A spraying drone's centre frame has an opening of 128 x 244 mm in its top plate, and we need a removable lid for it that also carries three electronic modules: 46 x 72 mm in the middle, 40 x 36 mm centred 92 mm behind it and 52 x 36 mm centred 82 mm ahead. Measured from the opening's centre (x to the right as seen from the front, y rearward), tapped M3 posts stand under the top plate at (±56.3, ±135.5), (73.5, 19) and (-73.5, -19), 7 mm bolt heads stand in the way at (±86, ±25) and (±58.4, ±151.1), and 3 mm leads come up near (-46, 0), (-46, 82) and (48, 84). Bare 44.4 V battery lugs may be exposed 19 mm below the lid during service; the modules weigh 0.16 kg together, and 500 lids are needed a year.

The lid lies over live lugs, so it should not conduct. I choose phenolic laminate, 2.5 mm thick, which is stiff enough for 0.16 kg of modules and can be routed from sheet without a tool of its own.

The outline is 160 x 286 mm with its corners cut off. That overlaps the opening by 16 mm at each side and 21 mm at each end, and stays 2.5 mm clear of the nearest bolt heads. Six 3.4 mm holes match the posts, so the same M3 screws hold lid and top plate.

Four slots of 18 x 40 mm stand in pairs at x = ±48, beside the middle and rear modules. Three of them take the leads, and they are long enough to pass a plug. The modules are stuck on, so they need no holes, and the lid lifts off with them in place.

CAD program (OpenSCAD, mm):

```openscad
// Access plate.

$fn = 96;

ARMS = [0:5];
CLEAR_3 = 3.4;  // clearance hole for an M3 thread
TUBE_START = [76, 148];  // straight arms, diagonal arms
ACCESS_T = 2.5;
PLATE_ROUND = 8;
ACCESS_CORNERS = [[63, -143], [80, -122], [80, 122], [63, 143]];
ACCESS_SLOTS = [for (x = [-48, 48], y = [0, 80]) [x, y]];
ACCESS_SLOT = [18, 40];
ACCESS_SLOT_ROUND = 5;
POST_D = 5;
POST_SIDE = 19;
POST_SIDES = [1, 1, -1, 1, 1, -1];
eps = 0.01;

function of_arm(pair, arm) = arm % 3 == 0 ? pair[0] : pair[1];

function both_sides(half) = concat(
    half,
    [for (i = [len(half) - 1:-1:0]) [-half[i][0], half[i][1]]]
);

// Rounds the outer corners of a 2D shape.
module rounded(r) {
    offset(r = r) offset(delta = -r) children();
}

difference() {
    linear_extrude(ACCESS_T)
        rounded(PLATE_ROUND) polygon(both_sides(ACCESS_CORNERS));

    translate([0, 0, -eps]) linear_extrude(ACCESS_T + 2 * eps) {
        for (p = ACCESS_SLOTS)
            translate(p) rounded(ACCESS_SLOT_ROUND) square(ACCESS_SLOT, center = true);

        for (k = ARMS)
            rotate(60 * k)
                translate([of_arm(TUBE_START, k) - POST_D / 2, POST_SIDE * POST_SIDES[k]])
                    circle(d = CLEAR_3);
    }
}
```
